Our underwater vehicle needs at least 50 g of extra lift at its stern. Put it on top of the rear cross member, which is 25.4 mm wide, and centre it 22 mm to port of the middle.

Two M6 button screws stand on that face, 12.7 either side of the middle. With their 18 mm washers they are 4.9 high. They need retightening now and then with a 4 mm hex key, and the float should stay on while that is done.

When the electronics are drawn out of the hull, their end plate passes 25 mm above the cross member's face. Depth is 5 m. One a year.

The end plate limits the height to less than 25, so the float must be low and flat-bottomed. A slice off the side of a foam pool noodle does that with two saw cuts.

The noodle is 68 across with a 28 bore. Cutting 15 from its centre misses the bore by 1 and leaves a solid slice, 19 high and 61 wide. That passes 6 under the plate. At 86 long it would displace about 66 cm³ after the cut-outs, which is more than 60 g of lift at the surface.

At 5 m that would be too little. The pressure there is half as high again, and soft closed-cell foam can shrink to about two thirds: 44 cm³ and some 42 g of lift, 8 short of the 50 needed. So the float is 110 long. It displaces about 85 cm³ at the surface and 56 at 5 m, which leaves some 54 g. The recess and holes are placed from its middle, and so meet the screws.

A recess 20 wide and 5.5 deep clears both washers and screw heads, so the flat can be glued to the metal. It runs out at one end. Above each screw a 6 mm hole goes right through for the key.

The part in CadQuery (millimetres):

```python
"""Cap float. A slice off the side of the noodle.

The noodle's axis is z, which starts at the float's port end and runs to starboard. The flat faces +x, which points down on the vehicle.
UP and AFT below are only the program's z and x, not the vehicle's directions.
"""

import math

import cadquery as cq

BAR = 25.4
FLOAT_D = 68
FLOAT_L = (165, 100, 110)  # the last is this float's, for 50 g of lift at 5 m
CAP_FLOAT_CUT = 15
CAP_FLOAT_Y = -22
CAP_FLOAT_BOLTS, CAP_FLOAT_RELIEF, KEY_HOLE = [FLOAT_L[2] / 2 - CAP_FLOAT_Y + s * BAR / 2 for s in (-1, 1)], (20, 5.5), 6  # room for two bolt heads and their key
UP = cq.Vector(0, 0, 1)
AFT = cq.Vector(1, 0, 0)

half_flat = math.sqrt((FLOAT_D / 2) ** 2 - CAP_FLOAT_CUT**2)
flat = cq.Plane(origin=(-CAP_FLOAT_CUT, 0, 0), xDir=UP, normal=AFT)

noodle = (
    cq.Workplane("XY")
    .moveTo(-CAP_FLOAT_CUT, half_flat)
    .threePointArc((-FLOAT_D / 2, 0), (-CAP_FLOAT_CUT, -half_flat))
    .close()
    .extrude(FLOAT_L[2])
    .copyWorkplane(cq.Workplane(flat))
    .pushPoints([(FLOAT_L[2], 0)])
    .slot2D(2 * (FLOAT_L[2] - CAP_FLOAT_BOLTS[0]) + CAP_FLOAT_RELIEF[0], CAP_FLOAT_RELIEF[0])
    .cutBlind(-CAP_FLOAT_RELIEF[1])
    .pushPoints([(z, 0) for z in CAP_FLOAT_BOLTS])
    .hole(KEY_HOLE)
)

result = noodle
```
